A 7 kg wire feeder rides on a robot arm, and its frame is live at welding voltage while the arm is earthed. Four M6 screws come up from below through an 8 mm steel bracket into the feeder, through 10.4 mm holes. Neither the feeder nor any screw or its 12 mm washer may touch the bracket. The feeder's underside must stand 7 mm above the bracket's upper face, so that its outlet lines up with the cable. The arm accelerates hard, there is metal dust about, and the screws must stay tight for years. One pattern should serve above and below the bracket at every screw: eight per robot, 4,000 a year.

The piece sits in the clamped stack, so a soft plastic that creeps would let the screw go loose. Phenolic laminate insulates and keeps its thickness under load. It is turned from rod and parted off.

The shape is a top hat. Its 20 mm head is 7 mm high, which sets the feeder's height. Below the bracket the same head keeps the 12 mm washer 7 mm off the steel, with 4 mm of rim round it for dust to bridge.

A 10 mm spigot enters the bracket's hole and centres the screw. It is 3.5 mm long: two of them meet from both sides in 8 mm of steel and leave 1 mm between their ends, so the heads always clamp and the spigots never do. The bore is 6.6 mm for the M6 screw.

The model, in FreeCAD:

```python
"""Feeder foot."""

import FreeCAD as App
import Part
from FreeCAD import Vector

CLEARANCE = {3: 3.4, 4: 4.5, 5: 5.5, 6: 6.6, 8: 9, 10: 11}
FEEDER_PAD_Z = 110
BRACKET_T = 8
FEEDER_LOW = 125
FOOT_SPIGOT_D = 10
FOOT_SPIGOT_L = 3.5

FOOT_H = FEEDER_LOW - FEEDER_PAD_Z - BRACKET_T
FOOT_D = 20
EDGE = 0.3

start = Vector(0, 0, -FOOT_SPIGOT_L)
spigot = Part.makeCylinder(FOOT_SPIGOT_D / 2, FOOT_SPIGOT_L, start)
foot = Part.makeCylinder(FOOT_D / 2, FOOT_H)
bore = Part.makeCylinder(CLEARANCE[6] / 2, FOOT_SPIGOT_L + FOOT_H, start)
piece = foot.fuse(spigot).removeSplitter().cut(bore)

# every edge that stands out is chamfered, the inner corner under the foot stays sharp
edges = [
    e for e in piece.Edges
    if isinstance(e.Curve, Part.Circle)
    and not (abs(e.Curve.Center.z) < 0.01 and abs(e.Curve.Radius - FOOT_SPIGOT_D / 2) < 0.01)
]

result = piece.makeChamfer(EDGE, edges)
Part.show(result)
```
